A gantry's travel drive sits in a welded bracket that swings on an upright pin, and this wall of the bracket takes the spring that presses the pinion into its rack. Measured from the reducer's axis and the top of the bracket's base, the base runs from 58 mm before the axis to 66 mm behind it and ends 52.5 mm toward the rail; an end wall 139 mm high stands on its front edge and stops 46.5 mm toward the rail, the reducer's flank reaches 45 mm, and an M10 bolt crosses 88 mm behind and 32 mm up, with a 24 mm spring bearing at 46.5 mm, a 15 mm guide sleeve inside the spring that ends 2 mm short of there, and a lock nut beyond that comes as near as 53 mm as the bracket swings 0.9°. Squeezed a further 3.6 mm in a stall, the spring presses with 434 + 19.7 × 3.6 = 505 N; 400 a year.

Little room is left between reducer and lock nut: 45 to 53 mm from the axis. A flat 6 mm plate fits, 1.5 mm clear of the reducer, and needs no bend. I laser-cut it from S235 and weld it to the base and the end wall.

The spring's bolt lies 22 mm beyond the base, so the plate carries an ear out to 106 mm. At the base's end the ear is 78 mm high, and the stall load bends it with 6 × 505 × 22 / (78 × 6²) = 24 MPa. That is far below yield, so the ear needs no rib. It reaches 18 mm past the bolt's centre, which seats the whole 24 mm spring.

The bolt hole is 13 mm. Its 1.5 mm of clearance all round lets the bolt lie askew as the bracket swings, yet the spring can't slip through. Nor can its 15 mm guide sleeve: at 58 mm long, it meets the plate after 2 mm and stops the bracket 1.6 mm short of the 3.6 mm squeeze. A hole that cleared the sleeve by the same 1.5 mm would be 18 mm wide and cut into the seat of the spring, whose bore is 17 mm. So I ask the sleeve's designer to make this drive's sleeve 3 mm shorter, 55 mm, which leaves 5 − 3.6 = 1.4 mm free in a stall. The carriage's drive has the same sleeve, but there it must stop the swing after 2 mm, so that one stays 58 mm long.

Toward the front the plate rises to 139 mm, so that it braces the end wall over its full height. The corners of the ear are rounded.

The model, in CadQuery:

```python
"""Spring cheek.

X runs toward the rail from the rail's middle, Y backward from the reducer's axis, Z up from the floor.
The reducer's axis stands at x = -53.5, y = 0, and the top of the base is z = 118.
"""

import cadquery as cq

DRIVE_Z = 118
BRACKET_X = (-106, -1)
BRACKET_Y = (-58, 66)
BRACKET_T = 6
BRACKET_TOP = 257
BRACKET_HEEL = 196
BRACKET_RIDGE = 18
MESH_Y = 88
MESH_Z = 150
MESH_X = BRACKET_X[1] - BRACKET_T
MESH_HOLE = 13
MESH_EAR = 18

y0, y1, ear = *BRACKET_Y, MESH_Y + MESH_EAR
cheek = (
    cq.Workplane("YZ")
    .workplane(offset=MESH_X)
    .polyline([
        (y0, DRIVE_Z),
        (ear, DRIVE_Z),
        (ear, BRACKET_HEEL),
        (y1, BRACKET_HEEL),
        (y0 + BRACKET_RIDGE, BRACKET_TOP),
        (y0, BRACKET_TOP),
    ])
    .close()
    .extrude(BRACKET_T)
    .edges(cq.selectors.NearestToPointSelector((MESH_X + BRACKET_T / 2, y1, BRACKET_HEEL)))
    .fillet(10)
    .edges("|X and >Y")
    .fillet(5)
    .faces(">X")
    .workplane(origin=(0, MESH_Y, MESH_Z))
    .hole(MESH_HOLE)
)

result = cheek
```
